A wheeled building robot is followed by tracking cameras. This part holds a bar of reflective balls out at the robot's side, between two wheels.

Datum: the middle of the top face of a 30 mm wide rail that runs along the robot.

- The rail takes two M6 bolts on its centreline, 75 mm to each side of the datum.
- The bar is 200 mm long, 30 wide and 20 high, and lies parallel to the rail. Its middle is 106 mm outward and 16 mm rearward; its underside is 25 mm below the rail's top.
- Two M5 screws pass down through the bar, 40 mm to each side of its middle.
- Tyres of 190 mm radius turn 250 mm ahead of and behind the datum. Their axles lie 178 mm below it, and they fill the space from 23 to 133 mm outward.
- Bar and balls weigh about 0.4 kg. Someone may lean on them with 100 N.
- Dust and wet mortar; 20 a year.

The bar has to sit lower than the rail and well outside it, so one sheet steps down and then out. I cut it by laser from 3 mm mild steel, fold it twice and powder coat it against wet mortar.

The top flange lies across the full 30 mm of the rail and is 198 mm long, which takes in both bolts. The sheet drops 2 mm clear of the rail's side. The shelf then runs out to 120 mm, 14 mm past the bar's screws, so it supports almost the whole width of the bar.

Beyond 35 mm outward the shelf narrows to 112 mm. That still takes in the two screws, 80 mm apart, and stays well away from both tyres.

A 100 N push on the bar bends the shelf over about 88 mm: 100 × 88 / (112 × 3² / 6) = 52 MPa, far below the steel's 235. Under the bar's own weight it sags about 0.02 mm.

The model, in build123d:

```python
"""Marker bracket. Lies on the deck rail, at y = z = 0, and reaches out between the wheels."""

from build123d import *

PX = (1, 0, 0)
UP = (0, 0, 1)
DOWN = (0, 0, -1)
BOTH = (-1, 1)
ON_BASE = (Align.CENTER, Align.CENTER, Align.MIN)
CUT = Mode.SUBTRACT
CLEAR = {3: 3.4, 4: 4.5, 5: 5.5, 6: 6.6, 8: 9, 10: 11, 12: 13.5, 14: 15.5}
SLOT8 = dict(size=30, opening=8.2, lip=2.1, room=16.6, side=5, deep=9, port=8)  # 30 series profile, M8 port
BRACKET_T = 3
TUB_Z = 115
TUB_H = 213
DECK_Z = TUB_Z + TUB_H
DECK_T = 10
DECK_TOP = DECK_Z + DECK_T
DECK_RAIL_Y = 160
DECK_RAIL_TOP = DECK_TOP + SLOT8["size"]
MID_SCREW_X = 75
MARKER_HOLES = [(-40, 0), (40, 0)]
MARKER_SHELF_Z = 343
MARKER_SIDE_AT = (-16, -266)


def aim(point, way):
    return Plane(origin=point, z_dir=way).location


def block(x0, x1, y0, y1, z0, z1, mode=Mode.ADD):
    with Locations(((x0 + x1) / 2, (y0 + y1) / 2, (z0 + z1) / 2)):
        Box(abs(x1 - x0), abs(y1 - y0), abs(z1 - z0), mode=mode)


def rounds(d, points, way, length, mode=Mode.ADD):
    with Locations(*[aim(p, way) for p in points]):
        Cylinder(d / 2, length, align=ON_BASE, mode=mode)


def holes(d, points, way, depth):
    rounds(d, points, way, depth, CUT)


def folded(line, t, plane, radius=None):
    """The section of a sheet whose middle follows the line, with square bends; their inside radius is one thickness unless given."""
    radius = radius or t
    line = [Vector(p) for p in line]
    ways = [(b - a).normalized() for a, b in zip(line, line[1:])]
    lefts = [Vector(-w.Y, w.X) * (t / 2) for w in ways]
    shifts = [lefts[0], *(a + b for a, b in zip(lefts, lefts[1:])), lefts[-1]]
    with BuildSketch(plane, mode=Mode.PRIVATE) as section:
        Polygon(*[p + s for p, s in zip(line, shifts)], *[p - s for p, s in zip(line, shifts)][::-1], align=None)
        for p, s, a, b in zip(line[1:], shifts[1:], ways, ways[1:]):
            inward = s if a.cross(b).Z > 0 else -s
            fillet(section.vertices().sort_by_distance(p + inward)[0], radius)
            fillet(section.vertices().sort_by_distance(p - inward)[0], radius + t)
    return section.sketch


t, half, shelf = BRACKET_T, SLOT8["size"] / 2, MARKER_SHELF_Z - DECK_RAIL_TOP
reach = MARKER_SIDE_AT[1] + DECK_RAIL_Y
line = [(half, t / 2), (-half - 2 - t / 2, t / 2), (-half - 2 - t / 2, shelf - t / 2), (reach - 14, shelf - t / 2)]
with BuildPart() as bracket:
    extrude(folded(line, t, Plane.YZ.offset(-112)), 198, dir=PX)
    for x0, x1 in ((-120, MARKER_SIDE_AT[0] - 56), (MARKER_SIDE_AT[0] + 56, 90)):
        block(x0, x1, reach - 20, -half - 20, shelf - 5, 0, CUT)
    holes(CLEAR[6], [(i * MID_SCREW_X, 0, 0) for i in BOTH], UP, t)
    holes(CLEAR[5], [(MARKER_SIDE_AT[0] + x, reach, shelf) for x, _ in MARKER_HOLES], DOWN, t)

result = bracket.part
```
